Between the lower end of a robot arm and its wrist cylinder goes one block, 300 a year, which also gives a safety lock something to catch. From the middle of the arm's front face at its lower end (y back, z up), the arm is 60 x 30 mm with M5 threads at x = ±25, y = 15; the 40 mm square cylinder hangs below, centred on y = 21.8, with M5 threads on a 29 mm square. With the arm raised, a 12 mm pin shoots in from the left at y = 32 to x = -36, its top at z = -31.5, and draws back to x = -51; a proximity switch looks for metal from x = -49.5 at y = 3.5, z = -8. The pin may have to hold 125 N, and the wrist carries 5 kg.

The block's left edge does two jobs. At x = -48 it covers the extended pin by 12 mm yet clears the withdrawn one by 3 mm, and it stands 1.5 mm from the switch as its target. A thickness of 29.5 mm puts the underside 2 mm above the pin, so the pin shoots freely and the arm can only settle by that much.

The two sets of screws run in opposite directions. The cylinder's four go down from the top with heads sunk 13 mm, out of the arm's way, so the cylinder is fitted first. Two long M5 screws then come up from below, just outside the cylinder's 40 mm body, into the arm.

At 80 x 48 mm it is a plain block with holes, milled from 6061 to keep the arm light, and powder coated with its seats masked.

The model, in CadQuery:

```python
"""Wrist base."""

import math
import cadquery as cq

WRIST_SWING = 90
CLEAR = {3: 3.4, 4: 4.5, 5: 5.5, 6: 6.6, 8: 9, 10: 11, 12: 13.5}
COUNTERBORE = {4: 8, 5: 10, 6: 11, 8: 15}
STAGE2_W = 60
STAGE2_D = 30
STAGE2_PORT_X = 25
BASE_X0, BASE_Y0, BASE_Y1, BASE_T = -48, -2, 46, 29.5
WRIST_Y = 2
CRANK = 28
CRANK_AT = (CRANK * math.cos(math.radians(WRIST_SWING / 2)), -CRANK * math.sin(math.radians(WRIST_SWING / 2)))
TILT_Y = WRIST_Y + CRANK_AT[0]

STAGE2_PORTS = [(side * STAGE2_PORT_X, STAGE2_D / 2) for side in (-1, 1)]

base = (
    cq.Workplane("XY", origin=(BASE_X0, BASE_Y0, -BASE_T))
    .box(STAGE2_W / 2 + 2 - BASE_X0, BASE_Y1 - BASE_Y0, BASE_T, centered=False)
    .edges("|Z")
    .fillet(2)
)
base = base.faces(">Z").workplane(origin=(0, 0, 0)).pushPoints(STAGE2_PORTS).hole(CLEAR[5])
base = (
    base.faces(">Z")
    .workplane(origin=(0, TILT_Y, 0))
    .rarray(29, 29, 2, 2)
    .cboreHole(CLEAR[5], COUNTERBORE[5], 13)
)

result = base
```
